- Where it works: at the joint between two telescopic tubes of a boom that is carried on a tripod and guided by hand.
- Outer tube: 42 mm outside, 38 mm inside. Its end is the datum. The inner tube is 34 mm and slides out past that end.
- The user must lock the slide by hand in any position. Separately, and with a tool, the two sections must come apart.
- A ring on the inner tube, 37.4 mm across, must be stopped at the datum when the slide is fully out.
- Loads: 200 N along the tube. With the slide out and a load lifted, the inner tube presses sideways with about 600 N.
- The tubes are drawn and coated, so the slide needs 0.4 mm of play.
- Rain, dirt and gloved hands.
- Make 100 a year.

Two clamps are wanted that don't disturb each other. One milled aluminium block, 44 mm long, holds both in line.

The bore is 34.4 mm for the sliding tube. From one end it is opened to 42.2 mm, 20 mm deep, for the outer tube. The step between them stops the ring.

A lug with a 3 mm slit runs the whole length, with an M6 screw 9 mm from each end. A 2 mm cross cut just in front of the step parts the two clamps over almost half the ring. Without it, slackening the hand screw would also ease the grip on the outer tube. The ring lands on the uncut side.

The outside is 54 mm, which leaves 9.8 mm of wall round the sliding tube and 5.9 mm round the other. Taken as a thin hoop with a friction of 0.15, the clamp holds 200 N with about 210 N in the screw. But this ring is thick, and the screw must first bend it shut over the 0.4 mm of play. For a free ring, 22 mm long with 9.8 mm of wall, that takes about 940 N; the back is joined to the other clamp, so allow double. That makes about 2.1 kN in all, or 2.5 N m on the M6 screw. A gloved hand manages it with 36 N on a 70 mm clamp lever, but not with a small knob. The sideways 600 N is spread over 22 mm of bore, below 1 MPa.

The model, in CadQuery:

```python
"""Tail collar.

z = 0 is its front face, where the sliding tube comes out; the outer tube's end, the datum, lies on the step at z = 24.
"""

import cadquery as cq

CLEAR = {2: 2.4, 3: 3.4, 4: 4.5, 5: 5.5, 6: 6.6, 6.35: 6.8, 8: 9}
SLIP = 0.2
TUBE_PLAY = 0.4  # room on the diameter where a drawn and coated tube slides
LEAD_IN = 0.5
MID_TUBE = (42, 2)
TAIL_TUBE = (34, 2)
CLAMP_L, SLIT, CROSS_SLIT, COLLAR_LIP, COLLAR_L = 18, 3, 2, 24, 44
LUG_W, LUG_SCREW, LUG_TIP, LUG_FILLET, SLIT_SHORT = 22, 7.5, 14, 5, 4
TAIL_COLLAR_D = 54


def lug_body(d, length):
    """A cylinder of diameter d with a pinch lug toward +x."""
    r = d / 2
    lug = (
        cq.Workplane("XY")
        .box(r + LUG_TIP, LUG_W, length, centered=(False, True, False))
        .edges("|Z and >X")
        .fillet(2)
    )
    return (
        cq.Workplane("XY")
        .circle(r)
        .extrude(length)
        .union(lug)
        .edges("|Z")
        .filter(lambda e: r / 2 < e.Center().x < r + 0.01)
        .fillet(LUG_FILLET)
    )


def bores(front_d, back_d):
    """Bores from both ends that meet at the step, with a lead-in at each mouth."""
    front, back = front_d / 2, back_d / 2
    return (
        cq.Workplane("XZ")
        .polyline([
            (0, 0),
            (front + LEAD_IN, 0),
            (front, LEAD_IN),
            (front, COLLAR_LIP),
            (back, COLLAR_LIP),
            (back, COLLAR_L - LEAD_IN),
            (back + LEAD_IN, COLLAR_L),
            (0, COLLAR_L),
        ])
        .close()
        .revolve(360, (0, 0, 0), (0, 1, 0))
    )


def pinch(body, d, length, *screws):
    """Slits the lug over its length, and drills one ear and taps the other for each M6 screw."""
    slit = cq.Workplane("XY").box(d, SLIT, length, centered=(False, True, False))
    spots = [(d / 2 + LUG_SCREW, z) for z in screws]
    clear = cq.Workplane("XZ").pushPoints(spots).circle(CLEAR[6] / 2).extrude(LUG_W / 2)
    tapped = cq.Workplane("XZ").pushPoints(spots).circle(6 / 2).extrude(-LUG_W / 2)
    return body.cut(slit).cut(clear).cut(tapped)


COLLAR_SCREWS = (CLAMP_L / 2, COLLAR_L - CLAMP_L / 2)
d = TAIL_COLLAR_D
outer = MID_TUBE
inner = TAIL_TUBE

cross_slit = (
    cq.Workplane("XY")
    .box(d - SLIT_SHORT, 2 * d, CROSS_SLIT, centered=(False, True, False))
    .translate((SLIT_SHORT, 0, COLLAR_LIP - CROSS_SLIT))
)

collar = (
    lug_body(d, COLLAR_L)
    .cut(bores(inner[0] + TUBE_PLAY, outer[0] + SLIP))
    .cut(cross_slit)
)

result = pinch(collar, d, COLLAR_L, *COLLAR_SCREWS)
```
